- Carries current from one of two upright busbars to a contact finger on the centre line between them. Indoor, 230 V, 64 A.
- Foot: on the front of a bar 20 wide, whose axis is 18 mm from the centre line. The bar has a 4.1 mm hole on its axis and a blind hole 2.1 wide, 1.5 deep, 6.5 further out.
- Finger: sits 33 mm in front of the bar. It has a 4.1 mm hole on the centre line and a 2.1 mm hole 5.5 from it, toward the riser's own bar.
- The other bar has the opposite polarity. Its near edge is 8 mm beyond the centre line, its front level with the foot.
- Risers follow at 18 mm pitch, alternately on the left and right bar, with opposite poles. One shape must serve both. Keep at least 6 mm of air.
- The finger is fitted first, with an M4 bolt 15.6 long including head and washer, put in from behind and held by a spanner.
- 20,000 a year.

Because the finger sits on the centre line, one riser turned half round serves either bar. That makes 20,000 alike, enough for a progressive die, so I stamp it from 2 mm copper.

It is 10 wide: 64 A / 20 mm² = 3.2 A/mm², with 18 - 10 = 8 mm of air to the next riser.

From the foot it climbs at 30 degrees across the centre line, which keeps it 8.5 mm from the other bar's edge. It then rises upright, 10 mm past the centre line, and folds back to form the finger's seat at 33. The fold is open toward its own bar, so a spanner can reach the bolt's head. On the bolt's axis it is about 23 mm high inside, enough for the 15.6 mm bolt. 

Half-sheared pegs, 2 in diameter and 1 high, stop riser and finger from turning on their single bolts. Bends have an inside radius of 2.5, more than the thickness.

CAD program (CadQuery, mm):

```python
"""Riser. From its foot on a busbar it climbs clear of the other bar and folds back under the finger, on the centre line."""

from math import cos, radians, tan
import cadquery as cq

BUS_X = 18
FINGER_WIDTH = 10
RISER_THICK, RISER_HEIGHT, RISER_RAMP, RISER_BEND = 2, 33, 30, 2.5
RISER_TOE, RISER_HEEL, RISER_BACK, RISER_TOP = 10, 9, 10, 10
BUS_BOLT_HOLE = 4.1
PEG_D = 2
PEG_HEIGHT = 1
FOOT_PEG, TOP_PEG = 6.5, 5.5  # from the bolts, clear of their washers

heel = BUS_X - RISER_HEEL
ramp = radians(RISER_RAMP)
inner_x = RISER_THICK - RISER_BACK

# Section of the bent strip: its outer face, and its inner face one thickness away
outer = [
    (RISER_TOP, RISER_HEIGHT),
    (-RISER_BACK, RISER_HEIGHT),
    (-RISER_BACK, (heel + RISER_BACK) * tan(ramp)),
    (heel, 0),
    (BUS_X + RISER_TOE, 0),
]
inner = [
    (RISER_TOP, RISER_HEIGHT - RISER_THICK),
    (inner_x, RISER_HEIGHT - RISER_THICK),
    (inner_x, (heel - inner_x) * tan(ramp) + RISER_THICK / cos(ramp)),
    (heel + RISER_THICK * tan(ramp / 2), RISER_THICK),
    (BUS_X + RISER_TOE, RISER_THICK),
]
riser = cq.Workplane("XZ").polyline(outer + inner[::-1]).close().extrude(FINGER_WIDTH / 2, both=True)

for corners, radius in ((inner[1:-1], RISER_BEND), (outer[1:-1], RISER_BEND + RISER_THICK)):
    for x, z in corners:
        riser = riser.edges(cq.selectors.NearestToPointSelector((x, 0, z))).fillet(radius)

# Bolt holes
for x, z in ((0, RISER_HEIGHT), (BUS_X, RISER_THICK)):
    riser = riser.cut(cq.Workplane("XY", origin=(x, 0, z)).circle(BUS_BOLT_HOLE / 2).extrude(-RISER_THICK))

# Pegs stand on the outer face, each with a recess behind it
top_peg = cq.Workplane("XY", origin=(TOP_PEG, 0, RISER_HEIGHT)).circle(PEG_D / 2).extrude(PEG_HEIGHT)
foot_peg = cq.Workplane("XY", origin=(BUS_X + FOOT_PEG, 0, 0)).circle(PEG_D / 2).extrude(-PEG_HEIGHT)
riser = (
    riser.union(top_peg)
    .cut(top_peg.translate((0, 0, -RISER_THICK)))
    .union(foot_peg)
    .cut(foot_peg.translate((0, 0, RISER_THICK)))
)

result = riser
```
